On a therapy glove, an air-driven actuator bends the thumb from behind, and this piece covers the thumb's back and carries the actuator's last four holders. With the datum at the highest point of the thumb's resting arc, whose outer face has a radius of 75 mm, the holders stand at -21.6, -5.1, +11.6 and +27.7 mm along the thumb, each on two 4.5 mm shoulders set 7.5 mm apart across it, the glove's body is sewn on at -32.5 mm, and a pocket for the thumb's pad is sewn on along a flat rim, 26 mm wide and 11.5 mm below the datum. The thumb's joints lie about 10 mm under the surface and bend 112° beyond rest, the skin is sweaty, and 20,000 are needed a year.

Bending 112° (1.95 rad) about joints 10 mm below makes the back grow by some 20 mm. A stiff cover would hold the thumb open. I use 2 mm neoprene faced with jersey, with its stretch along the thumb: 30 % of its 65 mm length is 19.5 mm, at about 7 N.

The piece has to join a curved row of holders to a flat rim. Cut flat, it would have to be pulled round by its seams. It is drawn over a pad instead and trimmed, which gives a hood with side walls. The hood stands 11.5 mm high at the crown and about 4 mm at both ends. Its upper edges are rounded at 5.5 mm and the corners of the nose at 7 mm, to follow the thumb.

Eight 4.5 mm holes are punched in a jig after forming, because drawing would shift holes that were cut first. The root end stays open, where the hood meets the glove's body.

The part in CadQuery (millimetres):

```python
"""Thumb back. One piece from the wrap, which is the glove's body, to the tip.

The origin lies in the plane of the rim, 11.5 straight below the datum; Y runs toward the thumb's tip, and Z up to the datum.
"""

import math
import cadquery as cq

holder_count = 7
knuckle = 2  # the last holder that stands still; the folds before it really give a little with the back of the hand
thumb_radius, thumb_step = 75, 12.8  # the cloth at rest: its radius, and its bend from holder to holder
pin_pitch = 7.5
post_d = 4.5
cloth_t = 2
cloth_hole_d, seam_y = post_d, 5  # a seam lies this far beyond a holder
tip_r = 7
thumb_w = 26
thumb_r = 5.5
hood_angle, hood_h, hood_nose = 29.5, 11.5, 32.5  # the thumb's back: where on its arc it stands highest over its rim, how high, and how far it runs on

seam_angle = math.degrees(seam_y / thumb_radius)
pin_places = [(-pin_pitch / 2, 0), (pin_pitch / 2, 0)]

axis_z = hood_h - thumb_radius
hood_root = -thumb_radius * math.sin(math.radians(hood_angle - seam_angle))
hole_angles = [i * thumb_step - hood_angle for i in range(1, holder_count - knuckle)]


def hood_pad(inset, root=hood_root):
    """The room of the thumb over the rim, this far inside the cloth's outer face."""
    width, nose = thumb_w - 2 * inset, hood_nose - inset
    barrel = (
        cq.Workplane("YZ", origin=(0, 0, axis_z))
        .circle(thumb_radius - inset)
        .extrude(thumb_w, both=True)
    )
    return (
        cq.Workplane("XY", origin=(0, root, 0))
        .box(width, nose - root, hood_h + 1, centered=(True, False, False))
        .edges("|Z and >Y")
        .fillet(tip_r - inset)
        .intersect(barrel)
        .faces(">Z")
        .edges("not <Y")
        .fillet(thumb_r - inset)
    )


back = hood_pad(0).cut(hood_pad(cloth_t))

pins = (
    cq.Workplane("XY", origin=(0, 0, hood_h))
    .pushPoints(pin_places)
    .circle(cloth_hole_d / 2)
    .extrude(1.5 * cloth_t, both=True)
)
for angle in hole_angles:
    back = back.cut(pins.rotate((0, 0, axis_z), (1, 0, axis_z), -angle))

result = back
```
